At the front of an inspection head I need a holder for a ring light and its protective glass.

It sits on the end of a tube, 100 outside and 95 inside, and may overlap it by about 12 mm; adhesive is fine there, as the two never part. The light is 132 across and 14 thick, with an 86 mm opening, and is fixed from the front by four M4 x 20 on a 120 circle. In front of it comes a glass disc, 144 x 3, which is bonded in and must not be the first thing to touch a tank. The camera looks through the middle.

Keep it within 170 across and 50 long, and light, because it hangs at the far end of a robot's wrist. Expect grinding dust and splashes. 800 a year.

Socket, light and glass share one axis, so the piece is turned from thick 6061 tube and anodised black against reflections.

From the rear, a 100.3 socket 12 deep takes the tube with a thin film of adhesive. A 4 mm ledge with the tube's own 95 mm bore stops it there. Then the piece opens to 138, and the light lies on the floor at 16 with 3 mm of air round it. The metal behind that floor is deep enough for blind M4 threads.

The glass has a seat 144.6 across and 6 deep. It is 3 thick, so it lies 3 mm behind the rim, and the rim meets a flat or cylindrical tank wall first. A domed end of less than about 0.88 m radius would touch the glass first. If any tank has one, the seat must be made 14 deep and the piece 50 long before it is made: the glass then lies 11 mm back, which serves domes down to 0.25 m radius. The step under it is 3.3 mm wide; less the 0.5 mm chamfer on its edge and the 0.3 mm gap round the glass, 2.5 mm is left for the bond.

Outside it is 154 across and 42 long. The rear corner is cut to a cone that starts at 122, which takes off metal where nothing needs it. It weighs about 0.63 kg.

The part in FreeCAD (millimetres):

```python
"""Hood."""

import math
import FreeCAD as App
import Part
from FreeCAD import Vector

LEAD_IN = 0.5
BOND_GAP = 0.1
DRILL_POINT = 140
PITCH = {2.5: 0.45, 3: 0.5, 4: 0.7, 5: 0.8, 6: 1, 8: 1.25, 12: 1.5}


def polar(radius, angle):
    return radius * math.cos(math.radians(angle)), radius * math.sin(math.radians(angle))


def slope(angle):
    return math.tan(math.radians(angle))


BARREL = (100, 2.5)
HOOD = 154
HOOD_LENGTH = 42
HOOD_SOCKET = 12
HOOD_BEVEL = 16
HOOD_FLOOR = 16
LIGHT = (86, 132, 14)  # bore, outside, width
LIGHT_SCREWS = (4, 4, 20, 120, 45)  # count, thread, length, circle, start
WINDOW = (144, 3, 6)  # diameter, thickness, depth of its seat


def turned(section):
    """Round piece about the z axis from the (radius, z) corners of its half section."""
    points = [Vector(r, 0, z) for r, z in section]
    face = Part.Face(Part.makePolygon(points + points[:1]))
    return face.revolve(Vector(0, 0, 0), Vector(0, 0, 1), 360)


def tapped(thread, engaged):
    """Tapped blind hole, going down from the origin."""
    pitch = PITCH[thread]
    depth = round(engaged + 1.5 * pitch + 0.3, 1)
    drill = thread - pitch
    drill_depth = depth + 1.6 * pitch
    return turned([
        (0, -drill_depth - drill / 2 / slope(DRILL_POINT / 2)),
        (drill / 2, -drill_depth),
        (drill / 2, -depth),
        (thread / 2, -depth),
        (thread / 2, 0),
        (0, 0),
    ])


seat = HOOD_LENGTH - WINDOW[2]
socket_r = (BARREL[0] + 3 * BOND_GAP) / 2
barrel_r = BARREL[0] / 2 - BARREL[1]
opening_r = (WINDOW[0] - 6) / 2
window_r = (WINDOW[0] + 0.6) / 2

hood = turned([
    # outside, rising
    (HOOD / 2 - HOOD_BEVEL, 0),
    (HOOD / 2, HOOD_BEVEL / 2),
    (HOOD / 2, HOOD_LENGTH - 2),
    ((HOOD - 3) / 2, HOOD_LENGTH),
    # window seat
    (window_r + LEAD_IN, HOOD_LENGTH),
    (window_r, HOOD_LENGTH - LEAD_IN),
    (window_r, seat),
    (opening_r + LEAD_IN, seat),
    (opening_r, seat - LEAD_IN),
    # floor
    (opening_r, HOOD_FLOOR),
    (barrel_r + LEAD_IN, HOOD_FLOOR),
    (barrel_r, HOOD_FLOOR - LEAD_IN),
    (barrel_r, HOOD_SOCKET + LEAD_IN),
    (barrel_r + LEAD_IN, HOOD_SOCKET),
    # barrel socket
    (socket_r, HOOD_SOCKET),
    (socket_r, LEAD_IN),
    (socket_r + LEAD_IN, 0),
])

# light threads
count, thread, length, circle, start = LIGHT_SCREWS
hole = tapped(thread, length - LIGHT[2])
holes = []
for k in range(count):
    x, y = polar(circle / 2, start + 360 * k / count)
    holes.append(hole.translated(Vector(x, y, HOOD_FLOOR)))

result = hood.cut(holes)
Part.show(result)
```
